Background: two like circuit boards that drive a satellite's stepper motors need a case on an upright panel.

Requirements, in mm from the middle of the mounting face:
- Each board is 190 × 130 × 1.6, with M3 holes at (±88, ±58). The second stands 20 above the first on spacers.
- Parts and leads stick out up to 5 under the lower board.
- Six wall sockets, M24 × 1.5 with flanges of 28, need 8 of thread: four for motors and two for supply and data. Their pigtails plug into the boards' long edges.
- The panel has M5 inserts at (±119, ±80).
- A flat lid takes four M3 screws at (±60, ±96).
- In vacuum, the boards' heat can leave only through their mounts and the case.
- Launch gives 6 g. Eight cases are needed a year.

In vacuum the case is also the heat path, and the sockets need 8 of thread. Both favour solid walls, so I mill the box from a 6061 block; eight a year don't repay a casting tool.

The body is 220 × 200 × 54 with walls of 8. That is just the thread length, and it also takes the lid's M3 screws in the wall's middle. The floor is only 3 thick, to save mass.

Four corner bosses are left standing to a height of 10, which gives the lower board 7 of room beneath. They carry heat from the board's corners into floor and walls. The pocket is 184 wide, so each side of the 130 board has 27 for plugs and pigtails.

The four motor sockets sit 44 apart on one side, with 16 between flanges; the other two face them. Ears 18 wide and 6 thick put the M5 screws outside the walls, where a key reaches them.

CAD program (CadQuery, mm):

```python
"""Drive box."""

import cadquery as cq


def corners(x, y):
    return [(x, y), (-x, y), (-x, -y), (x, -y)]


PITCH = {3: 0.5}
CLEAR = {5: 5.5}
TAP_DRILL = {3: 2.5}

UNIT_FOOT = 6
BOX = (220, 200, 54)
BOX_WALL = 8
BOX_FLOOR = 3
BOX_EAR = 18
BOX_CORNER = 11
BOX_BOSS = 9
BOARD_Z = 10
BOARD_BOLTS = corners(88, 58)
LID_BOLTS, BOX_FEET = corners(60, BOX[1] / 2 - BOX_WALL / 2), corners(BOX[0] / 2 + BOX_EAR / 2, 80)
MOTOR_PORTS = (-66, -22, 22, 66)
SUPPLY_PORTS = (-40, 40)
BOX_PORT_Z = 26
BOX_SOCKET_D = 24


def block(length, width, z0, z1):
    return cq.Workplane("XY", origin=(0, 0, z0)).rect(length, width).extrude(z1 - z0)


def box_pocket(z, inset=0):
    """The drive box's pocket; below the board it leaves a boss in each corner."""
    length, width = BOX[0] - 2 * BOX_WALL, BOX[1] - 2 * BOX_WALL
    top = z + BOX[2]
    if inset:
        pocket = block(length, 2 * (BOARD_BOLTS[0][1] - inset), z, top).union(
            block(2 * (BOARD_BOLTS[0][0] - inset), width, z, top)
        )
    else:
        pocket = block(length, width, z, top)
    return pocket.edges("|Z").fillet(BOX_CORNER)


upper, lower = box_pocket(BOARD_Z), box_pocket(BOX_FLOOR, BOX_BOSS)
part = (
    block(BOX[0] + 2 * BOX_EAR, BOX[1], 0, UNIT_FOOT)
    .union(block(*BOX[:2], 0, BOX[2]))
    .cut(upper)
    .cut(lower)
)

# Threads are plain at their major diameter; a blind one has its tap drill's run-out below it.
part = (
    part.copyWorkplane(cq.Workplane("XY", origin=(0, 0, BOX[2])))
    .pushPoints(LID_BOLTS)
    .hole(3, 8)
    .pushPoints(LID_BOLTS)
    .hole(TAP_DRILL[3], 8 + 2 * PITCH[3])
)
part = (
    part.copyWorkplane(cq.Workplane("XY", origin=(0, 0, BOARD_Z)))
    .pushPoints(BOARD_BOLTS)
    .hole(3, BOARD_Z)
)
part = (
    part.copyWorkplane(cq.Workplane("XY", origin=(0, 0, UNIT_FOOT)))
    .pushPoints(BOX_FEET)
    .hole(CLEAR[5], UNIT_FOOT)
)

for y, ports in ((-BOX[1] / 2, MOTOR_PORTS), (BOX[1] / 2 - BOX_WALL, SUPPLY_PORTS)):
    part = (
        part.copyWorkplane(cq.Workplane("XZ", origin=(0, y, 0)))
        .pushPoints([(x, BOX_PORT_Z) for x in ports])
        .hole(BOX_SOCKET_D, BOX_WALL)
    )

result = part
```
